When a spraying drone is folded for the road, each front arm swings back along the frame and needs something to park in. Please design that holder; one shape should serve left and right, 40,000 a year.

The arm is a 50 mm round tube. Measured from a point at mid-height on the frame beam's flat outer face, the tube's centre is 67 mm out and 87 mm down, along a line that leans 16.5° from the beam's own height. The tube crosses at about 5° to the beam's face and enters from outside, nearly level. The beam is 80 mm high and takes M4 rivet nuts.

The holder must stop the arm's swing and keep it from shaking out with about 90 N, without marking the tube. Stock rubber bumpers are available: head 16 mm across and 10 mm high, 6 mm stem, for a 4.5 mm panel. It stays outdoors.

The tube sits well below and outside the beam, so the part is a bracket with a fork at its end. I mould it in PA6-GF30, 18 mm wide, as an open truss with 3.5 mm members. It draws straight out of a two-part tool with no slides, and its screw and bumper holes are drilled afterwards.

The fork's jaws are 66 mm apart, which leaves 8 mm each side of the tube. The bumpers' 10 mm heads fill that, so it is no spare room for an arm that doesn't return to exactly the same place; the tube's own round side has to lead it in between the rubber. Its floor is the arm's stop.

The jaws are 4.5 mm thick to suit the bumpers. These sit 17.5 mm past the tube's centre with 46 mm between their heads, so the 50 mm tube has to squeeze them on its way in or out. That gives the grip with rubber on the tube. The floor needs rubber too: the tube crosses at 5°, so on bare nylon it would strike and rub on the floor's glass-filled edge and be marked. The floor therefore lies 3 mm deeper than the stop needs, and a self-adhesive EPDM strip, 3 mm thick, 18 mm wide and 60 mm long, is stuck along its curve to make that up.

The foot is 8 mm thick. Its two M4x16 screws sit above the truss, 8 and 30 mm over the middle, where a driver reaches them from outside, and reach 8 mm past the foot into their rivet nuts. Pulling the arm out with 90 N, 95 mm below the lower screw, bends the foot there with 8550 N mm. On the 13.5 mm of width left beside the hole, a 4 mm foot would see about 240 MPa, and moist PA6-GF30 breaks at about 110 MPa; 8 mm brings this down to about 60 MPa. That is thick beside 3.5 mm members: the foot sets the moulding's cooling time and may hold small pores, which lie near mid-thickness, where bending strains it least.

The part in CadQuery (millimetres):

```python
"""Front arm clip. An open truss that ends in a fork, whose floor stops the folded arm."""

import math
import cadquery as cq

FRAME_RAKE = 9
HEADING, DIHEDRAL, HINGE_ROLL = -25, 1.3, -7.5
REACH, FOLD, CLIP = 42, 110, 290
CLIP_R, CLIP_W, CLIP_WALL, CLIP_JAW = 33, 18, 4.5, 26
CLIP_FOOT, CLIP_STRIP = 8, 3  # thickness of the foot, and of the rubber strip on the fork's floor
CLEAR_M4 = 4.5
BUMPER_AT = 17.5
BUMPER_STEM = 6
TUBE_D = 50


def spin(axis, degrees):
    return cq.Location((0, 0, 0), axis, degrees)


def way(place, *direction):
    return cq.Vector(*(place * cq.Location(cq.Vector(*direction))).toTuple()[0])


def clip_place():
    """The centre of the folded tube as seen from the clip's foot on the beam, and the angle at which the tube leaves."""
    heading = spin((1, 0, 0), -FRAME_RAKE) * spin((0, 0, 1), HEADING) * spin((0, 1, 0), -DIHEDRAL)
    hinge = heading * spin((1, 0, 0), HINGE_ROLL)
    axis = way(hinge, 0, 0, 1)
    reach = (cq.Vector(1, 0, 0) - axis * axis.x).normalized() * REACH
    folded = hinge * spin((0, 0, 1), FOLD)
    along, out = way(folded, 1, 0, 0), way(folded, 0, -1, 0)
    centre = reach + along * CLIP
    up = cq.Vector(0, -along.z / along.y, 1).normalized()
    return centre.x, centre.z / up.z, math.degrees(math.atan2(out.dot(up), out.x))


def box(x0, x1, y0, y1, radius=0):
    return [(x0, y0, radius), (x1, y0, radius), (x1, y1, radius), (x0, y1, radius)]


def outline(corners, z, inset=0):
    """The wire at z of a convex, counterclockwise polygon through corners (x, y, radius), moved in by inset."""
    spots = [cq.Vector(c[0], c[1], z) for c in corners]
    bends = []
    for k, corner in enumerate(corners):
        before = (spots[k] - spots[k - 1]).normalized()
        after = (spots[(k + 1) % len(spots)] - spots[k]).normalized()
        half = math.atan2(before.cross(after).z, before.dot(after)) / 2
        inward = cq.Vector(0, 0, 1).cross(before + after).normalized()
        tip = spots[k] + inward * (inset / math.cos(half))
        radius = max(corner[2] - inset, 0.2) if len(corner) > 2 and corner[2] else 0
        back = radius * math.tan(half)
        bends.append((tip - before * back, tip + inward * (radius / math.cos(half) - radius), tip + after * back, radius))
    edges = []
    for bend, following in zip(bends, bends[1:] + bends[:1]):
        if bend[3]:
            edges.append(cq.Edge.makeThreePointArc(*bend[:3]))
        edges.append(cq.Edge.makeLine(bend[2], following[0]))
    return cq.Wire.assembleEdges(edges)


def stack(corners, levels):
    """A ruled loft through one outline at levels (z, inset)."""
    return cq.Workplane(obj=cq.Solid.makeLoft([outline(corners, z, inset) for z, inset in levels], True))


x, y, angle = clip_place()
half, r, floor = CLIP_W / 2, CLIP_R + CLIP_WALL, -TUBE_D / 2 - 0.75 - CLIP_STRIP
outside = [(-half, 0.15), (0, 0), (half, 0.15)]


def hollow(inset):
    return [(-half - 1, inset - 0.2), (0, inset), (half + 1, inset - 0.2)]


def fork(length):
    return [(floor - CLIP_WALL, -r, r - 0.5), (length, -r), (length, r), (floor - CLIP_WALL, r, r - 0.5)]


def at_mouth(body):
    return body.rotate((0, 0, 0), (0, 0, 1), angle).translate((x, y, 0))


lean = math.copysign(17, y)
truss = [(0, lean - 17), (x + floor + 6, y - 15), (x + floor + 6, y + 15), (0, lean + 17)]
clip_screws = [(math.copysign(s, -y), 0) for s in (8, 30)]

screw_holes = (
    cq.Workplane("YZ", origin=(-1, 0, 0))
    .pushPoints(clip_screws)
    .circle(CLEAR_M4 / 2)
    .extrude(CLIP_FOOT + 1.5)
)
bumper_hole = (
    cq.Workplane("XZ")
    .center(BUMPER_AT, 0)
    .circle(BUMPER_STEM / 2)
    .extrude(r + 1, both=True)
)

clip = (
    stack(truss, outside)
    .cut(stack([(*c, 3) for c in truss], hollow(3.5)))
    .union(stack(box(0, CLIP_FOOT, -38, 38, 1), outside))
    .union(at_mouth(stack(fork(CLIP_JAW), outside)))
    .cut(at_mouth(stack(fork(2 * CLIP_JAW), hollow(CLIP_WALL))))
    .cut(screw_holes)
    .cut(at_mouth(bumper_hole))
)

result = clip
```
